The wire feeder rides above the robot's elbow on a sloping plate. I need the support that ties that plate to the elbow's lid.

Datum: the lid's top, with x forward from the elbow axis and y across. The lid has M6 threads at x = 8 and 118, y = ±22. Its flat top ends at x = 138. The plate's underside slopes up toward the front at 24° and is 33 mm above the lid at x = 0. Its front holes, for M6, are at x = 189, y = ±24, and its screws go in from above.

A separate post carries the plate's middle. It stands on your piece at x = 64 and has two M6 threads in its foot at y = ±16, reached from below. Reckon with 150 N at the front holes in any direction when the arm moves fast. One per robot, 1,200 a year.

One bent strip reaches from the lid to the front of the plate with no weld. It is 6 mm mild steel, 70 mm wide, laser cut, bent twice and painted.

The strip lies on the lid, runs forward to x = 226, turns up through 90°, then folds back through 114° so that its 36 mm lip lies flat under the 24° slope. Both inside radii are 6 mm, equal to the thickness.

The lip's holes are 117 mm above the lid and 71 mm in front of its last screws, so 150 N has a lever of up to 137 mm there. The two screw holes leave 56.8 mm of width: 150 × 137 / (56.8 × 6² / 6) = 60 MPa, well below the steel's 235.

The plate's screws come from above, so the lip itself is tapped M6. Its 6 mm gives six threads, and no nuts are needed underneath. The post's two screws come from below, where the strip rests on the lid, so their holes are countersunk flush. Four 6.6 mm holes take the screws into the lid.

The part in FreeCAD (millimetres):

```python
"""Feeder bracket. It lies on z = 0, the lid's top; its x starts at the strip's rear end, 8 mm behind the elbow axis."""

import math
import FreeCAD as App
import Part
from FreeCAD import Vector

CLEAR = {3: 3.4, 4: 4.5, 5: 5.5, 6: 6.6, 8: 9, 10: 11, 12: 13.5}


def grid(xs, ys):
    return tuple((x, y) for x in xs for y in ys)


def around(pivot, radius, angle):
    """The point at an angle from +X toward +Z around a bend's pivot."""
    a = math.radians(angle)
    return pivot + Vector(radius * math.cos(a), 0, radius * math.sin(a))


def line(start, end):
    return Part.LineSegment(start, end).toShape()


def bend(pivot, radius, start, end):
    return Part.Arc(*[around(pivot, radius, a) for a in (start, (start + end) / 2, end)]).toShape()


HOUSING_TOP = 228
LID_HIGH = 52
FEEDER_BRACKET_THICK = 6
FEEDER_BRACKET_SCREWS = grid((8, 118), (-22, 22))
FEED_TILT, FEED_UNDER = 24, 286  # the feeder plate's slope, and its underside's distance from the elbow axis
DECK_Z = HOUSING_TOP + LID_HIGH
BRACKET_FROM, BRACKET_TO, BRACKET_WIDE, LIP = -8, 226, 70, 36
POST_X = 64
POST_FOOT_SCREWS = grid((POST_X,), (-16, 16))  # countersunk M6, from below
CORNER = 6


t = radius = FEEDER_BRACKET_THICK
outer = t + radius
rise = (FEED_UNDER - t - radius + (BRACKET_TO - t - radius) * math.sin(math.radians(FEED_TILT))) / math.cos(math.radians(FEED_TILT)) - DECK_Z - t - radius

# The pivots of the two bends, and the lip's frame: X along the lip, Z toward its inside
low = Vector(BRACKET_TO - t - radius - BRACKET_FROM, 0, outer)
high = low + Vector(0, 0, rise)
fold = 90 + FEED_TILT
lip = App.Placement(high, App.Rotation(Vector(0, 1, 0), -(90 + fold)))
tip_outer = lip.multVec(Vector(LIP, 0, -outer))
tip_inner = lip.multVec(Vector(LIP, 0, -radius))

profile = Part.Wire([
    line(Vector(0, 0, 0), around(low, outer, -90)),
    bend(low, outer, -90, 0),
    line(around(low, outer, 0), around(high, outer, 0)),
    bend(high, outer, 0, fold),
    line(around(high, outer, fold), tip_outer),
    line(tip_outer, tip_inner),
    line(tip_inner, around(high, radius, fold)),
    bend(high, radius, fold, 0),
    line(around(high, radius, 0), around(low, radius, 0)),
    bend(low, radius, 0, -90),
    line(around(low, radius, -90), Vector(0, 0, t)),
    line(Vector(0, 0, t), Vector(0, 0, 0)),
])
bracket = Part.Face(profile).extrude(Vector(0, BRACKET_WIDE, 0))
bracket.translate(Vector(0, -BRACKET_WIDE / 2, 0))

# Only the corners at the strip's two ends are as long as it is thick
bracket = bracket.makeFillet(CORNER, [e for e in bracket.Edges if abs(e.Length - t) < 1e-4])

for x, y in FEEDER_BRACKET_SCREWS + POST_FOOT_SCREWS:
    bracket = bracket.cut(Part.makeCylinder(CLEAR[6] / 2, t, Vector(x - BRACKET_FROM, y, 0)))

LIP_HOLE = 22
LIP_HOLES = grid((LIP_HOLE,), (-24, 24))  # tapped M6
COUNTERSINK = 13.5

for x, y in LIP_HOLES:
    hole = Part.makeCylinder(6 / 2, t, Vector(x, y, -outer))
    bracket = bracket.cut(hole.transformed(lip.toMatrix()))

for x, y in POST_FOOT_SCREWS:
    bracket = bracket.cut(Part.makeCone(COUNTERSINK / 2, CLEAR[6] / 2, (COUNTERSINK - CLEAR[6]) / 2, Vector(x - BRACKET_FROM, y, 0)))

result = bracket
Part.show(result)
```
